This is the pressure housing, mounting block and sensor rail of a small air cylinder, 30,000 a year, within 40 x 40 mm. Distances run from the front face. A piston with a 20 mm seal works from 13 to 44 mm. In front sit a circlip 22 x 1 (DIN 472) with its outer face at 1.5 mm, and a rod cover with a 20.96 mm register and an O-ring at 4.6 to 6.5 mm. Behind, a 3.8 mm thick, 20.96 mm closure with a 45° outer bevel starts at 45.5 mm and must be held for good. Air enters by M5 ports on one side, into spaces at 7.2 to 11.6 and 42.6 to 45.5 mm. Four M5 through screws or M6 end screws stand on a 25.5 mm square. Two 19 mm switches, 4.5 mm high, 4.4 mm wide at the surface and 6.3 mm below, stand 16.5 mm apart lengthwise. Proof pressure is 1.6 MPa; end blows reach about 800 N.

A constant section with undercut grooves, 30,000 times a year, calls for an extrusion: 6063-T6, sawn, machined to a length of 49.5 mm, honed and hard anodised. The 9 mm counterbores set the 36 mm side, with 0.75 mm left outside them. The switches overlap lengthwise, so grooves come in pairs, 8 mm apart, on the three faces without ports. Between groove floor and the pressurised bore at least 3.0 mm remains, and hoop stress at proof is 1.6 × 10.5 / 3.0 ≈ 6 MPa.

The bore steps from 22.03 to 21.03 to 20.03 mm by 30° ramps, so the O-ring clears the circlip groove and the piston seal clears the front port untouched. Each port ends in a 2 mm drilling. At the rear a trench leaves a collar 0.7 mm thick and 1.4 mm high, which is rolled onto the closure's bevel; this needs no extra piece. The mounting holes are 5.3 mm through, and tapped M6 below each counterbore.

The model, in FreeCAD:

```python
"""Body. Front face on z = 0. The rear seat's collar is rolled over the closure after it is fitted."""

import math
import FreeCAD as App
import Part
from FreeCAD import Vector

BORE = 20
STROKE = 15
LENGTH = 34.5 + STROKE
EDGE = 0.2  # edge break
LEAD_IN = 0.3
RAMP_ANGLE = 30  # lead-ins for the seals
COAT_ROOM = 0.03  # the body's bores are cut so much over size: the hard coat closes them by 0.025
SIDE = 36
ACROSS_CORNERS = 47
CORNER_BLEND = 1.5
GROOVE_PITCH = 8  # T-grooves for 4.5 mm slot switches
GROOVE_MOUTH = 4.8
GROOVE_WIDTH = 6.6
GROOVE_DEPTH = 4.5
GROOVE_LIP = 1
GROOVE_R = 0.4
LIP_R = 0.2  # leaves a flat of 0.5 under each lip for the switch's nut
GROOVED_FACES = (0, 90, 180)
MOUNT_PITCH = 25.5
MOUNT_DRILL = 5.3  # clears M5 to ISO 273 fine
MOUNT_THREAD, MOUNT_THREAD_PITCH = 6, 1
MOUNT_THREAD_DEPTH = 11 + 2 * MOUNT_THREAD_PITCH  # full thread below the counterbore, and the tap's lead
CBORE_D = 9
CBORE_DEPTH = 5.5
M5, M5_PITCH, M5_DRILL = 5, 0.8, 4.2
TAP_LEAD = TAP_ROOM = 1.5 * M5_PITCH  # a bottoming tap's lead, and the hole under its tip
PORTS = (8, LENGTH - 5.5)
PORT_FULL_THREAD = 4.5
PORT_THREAD_DEPTH = PORT_FULL_THREAD + TAP_LEAD
PORT_DRILL_DEPTH = PORT_THREAD_DEPTH + TAP_ROOM  # flat bottom
PORT_ORIFICE = 2
SEAT_D, SEAT_DEPTH = 22 + COAT_ROOM, 3.3
NECK_D, NECK_DEPTH = 21 + COAT_ROOM, 9.5
BARREL_D = BORE + COAT_ROOM  # 20 H9 with its coat
CLIP_EDGE, CLIP_SLOT, CLIP_GROOVE = 1.5, 1.2, 23 + COAT_ROOM  # DIN 472, 22 x 1: with its coat the groove is 23 H12 x 1.1 H13
REAR_SEAT_DEPTH = 4
COLLAR_WALL, COLLAR_HEIGHT, TRENCH_WIDTH = 0.7, 1.4, 1.5
COLLAR_OVERLAP = 0.9  # how far the rolled collar reaches in over the closure
PLUG_D = 20.96  # register of cover and closure
CLOSURE_AT = LENGTH - REAR_SEAT_DEPTH
CLOSURE_RIM = 2.7
SLOPE = math.tan(math.radians(RAMP_ANGLE))
RAMP = LEAD_IN / SLOPE
ORIGIN, Z = Vector(0, 0, 0), Vector(0, 0, 1)


def revolved(points):
    """A half section of (radius, z) points, revolved about Z."""
    half = [Vector(r, 0, z) for r, z in points]
    return Part.Face(Part.makePolygon(half + half[:1])).revolve(ORIGIN, Z, 360)


def band(d_in, d_out, start, width):
    """The half section of a plain ring or groove."""
    return [(d_in / 2, start), (d_out / 2, start), (d_out / 2, start + width), (d_in / 2, start + width)]


def m5_hole(thread_depth, drill_depth, point=0):
    """A blind M5 hole from z = 0 inward, with its countersink and the drill's point."""
    return [(0, 0), (M5 / 2 + EDGE, 0), (M5 / 2, EDGE), (M5 / 2, thread_depth), (M5_DRILL / 2, thread_depth),
            (M5_DRILL / 2, drill_depth), (0, drill_depth + point)]


def long_edges(shape):
    """The edges that run the whole length of the extrusion."""
    return [e for e in shape.Edges if isinstance(e.Curve, Part.Line) and abs(e.Length - LENGTH) < 1e-5
            and abs(e.CenterOfMass.z - LENGTH / 2) < 1e-5]


def body_extrusion():
    """The extrusion: the ports' face looks along +x, the other three carry two T-grooves each."""
    profile = Part.makeBox(SIDE, SIDE, LENGTH, Vector(-SIDE / 2, -SIDE / 2, 0))
    profile = profile.common(Part.makeCylinder(ACROSS_CORNERS / 2, LENGTH))
    profile = profile.makeFillet(CORNER_BLEND, long_edges(profile))
    grooves = []
    for face in GROOVED_FACES:
        for x in (-GROOVE_PITCH / 2, GROOVE_PITCH / 2):
            for width, height in ((GROOVE_WIDTH, GROOVE_DEPTH - GROOVE_LIP), (GROOVE_MOUTH, GROOVE_DEPTH)):
                slot = Part.makeBox(width, height, LENGTH, Vector(x - width / 2, SIDE / 2 - GROOVE_DEPTH, 0))
                grooves.append(slot.rotated(ORIGIN, Z, face))
    profile = profile.cut(grooves).removeSplitter()
    for depth, radius in ((0, GROOVE_R), (GROOVE_DEPTH, GROOVE_R), (GROOVE_LIP, LIP_R)):
        corners = []
        for e in long_edges(profile):
            x, y = abs(e.CenterOfMass.x), abs(e.CenterOfMass.y)
            if min(x, y) < GROOVE_PITCH and abs(max(x, y) - (SIDE / 2 - depth)) < 1e-5:
                corners.append(e)
        profile = profile.makeFillet(radius, corners)
    return profile


staked = True

seat, neck, bore, cbore = SEAT_D / 2, NECK_D / 2, BARREL_D / 2, CBORE_D / 2
collar, root = neck + COLLAR_WALL, LENGTH - COLLAR_HEIGHT
body = body_extrusion()
# circlip's seat, neck, barrel and the closure's seat
body = body.cut(revolved([(0, 0), (seat + LEAD_IN, 0), (seat, RAMP), (seat, SEAT_DEPTH), (neck, SEAT_DEPTH + (seat - neck) / SLOPE), (neck, NECK_DEPTH),
                          (bore, NECK_DEPTH + (neck - bore) / SLOPE), (bore, CLOSURE_AT), (neck, CLOSURE_AT), (neck, LENGTH - RAMP),
                          (neck + LEAD_IN, LENGTH), (0, LENGTH)]))
body = body.cut(revolved(band(BORE, CLIP_GROOVE, CLIP_EDGE, CLIP_SLOT)))
body = body.cut(revolved(band(2 * collar, 2 * (collar + TRENCH_WIDTH), root, COLLAR_HEIGHT)))
# mounting holes
for x in (-MOUNT_PITCH / 2, MOUNT_PITCH / 2):
    for y in (-MOUNT_PITCH / 2, MOUNT_PITCH / 2):
        for end, way in ((0, Z), (LENGTH, -Z)):
            at = Vector(x, y, end)
            body = body.cut(Part.makeCylinder(cbore, CBORE_DEPTH, at, way))
            body = body.cut(Part.makeCylinder(MOUNT_THREAD / 2, CBORE_DEPTH + MOUNT_THREAD_DEPTH, at, way))
        body = body.cut(Part.makeCylinder(MOUNT_DRILL / 2, LENGTH, Vector(x, y, 0)))
# ports
port = revolved(m5_hole(PORT_THREAD_DEPTH, PORT_DRILL_DEPTH))
for z in PORTS:
    at = Vector(SIDE / 2, 0, z)
    inward = App.Placement(at, App.Rotation(Vector(0, 1, 0), -90))
    body = body.cut(port.transformed(inward.toMatrix()))
    body = body.cut(Part.makeCylinder(PORT_ORIFICE / 2, SIDE / 2, at, Vector(-1, 0, 0)))
if staked:  # the collar leans in by 45 degrees, and keeps its volume
    plug, rim, tip = PLUG_D / 2, CLOSURE_AT + CLOSURE_RIM, (COLLAR_WALL - LEAD_IN) / math.sqrt(2)
    body = body.cut(revolved(band(BORE, 2 * collar + TRENCH_WIDTH, root, COLLAR_HEIGHT))).removeSplitter()
    body = body.fuse(revolved([(neck, root), (neck, rim + plug - neck), (plug - COLLAR_OVERLAP, rim + COLLAR_OVERLAP),
                               (plug - COLLAR_OVERLAP + tip, rim + COLLAR_OVERLAP + tip), (collar, root + COLLAR_WALL / 2), (collar, root)]))

result = body.removeSplitter()
Part.show(result)
```
